Please design the spacer that joins a side pod to the main hull of a small underwater vehicle. Both tubes are aluminium 6061. Their axes are parallel and 88 mm apart. The hull has a flat 49.2 mm from its axis, 17.8 mm wide; the pod has one 25.6 mm from its axis, 17.2 mm wide. Both flats are 61 mm long with round ends.

Two stainless studs of 8 mm, 41 mm apart along the tubes, clamp the stack with 3 kN each. They are hollow and one carries wires, so the sea at 1.5 MPa must be kept out at both flats; 8 x 2 mm O-rings are in stock for that. A vertical thruster blows down between the tubes and should be obstructed as little as possible. The clamp must stay tight from a hot deck to near-freezing water. We build 400 a year.

The axes and flats leave 88 - 49.2 - 25.6 = 13.2 mm, which is the thickness. A plastic spacer would creep under 6 kN and shrink more than the tubes in cold water, so this is the tubes' own 6061-T6, milled from plate and anodised all over.

The outline is a slot shape, 58 x 17 mm, that stays on both flats. Each stud hole is 8.2 mm, with a recess at both ends 13.2 mm across and 1.55 mm deep. That squeezes the 2 mm cord by 22%, while metal bears on metal round it. About 650 mm² of face is left, so the clamp presses with 6,000 / 650 = 9 MPa.

Between the studs a 22 x 9 mm slot runs right through from top to bottom for the thruster's wash. It leaves 2.1 mm of metal toward each tube.

The part in CadQuery (millimetres):

```python
"""Pod saddle."""

import cadquery as cq

SQUEEZED = 1.55
SIDE_FLAT = 49.2
POD_Y = 88
POD_FLAT, STUD_XS, SADDLE_W = 25.6, (18, 59), 17
SADDLE_T = POD_Y - POD_FLAT - SIDE_FLAT
SADDLE_SLOT = (22, 9)  # lets the vertical thruster's wash through
STUD_PITCH = STUD_XS[1] - STUD_XS[0]
STUD_D = 8

saddle = (
    cq.Workplane("XY")
    .slot2D(STUD_PITCH + SADDLE_W, SADDLE_W)
    .rarray(STUD_PITCH, 1, 2, 1)
    .circle(STUD_D / 2 + 0.1)
    .extrude(SADDLE_T)
)
for z in (0, SADDLE_T):
    saddle = saddle.cut(
        cq.Workplane("XY", origin=(0, 0, z))
        .rarray(STUD_PITCH, 1, 2, 1)
        .circle(6.6)
        .extrude(SQUEEZED, both=True)
    )
saddle = saddle.cut(
    cq.Workplane("XZ", origin=(0, 0, SADDLE_T / 2))
    .slot2D(*SADDLE_SLOT)
    .extrude(SADDLE_W, both=True)
)

result = saddle
```
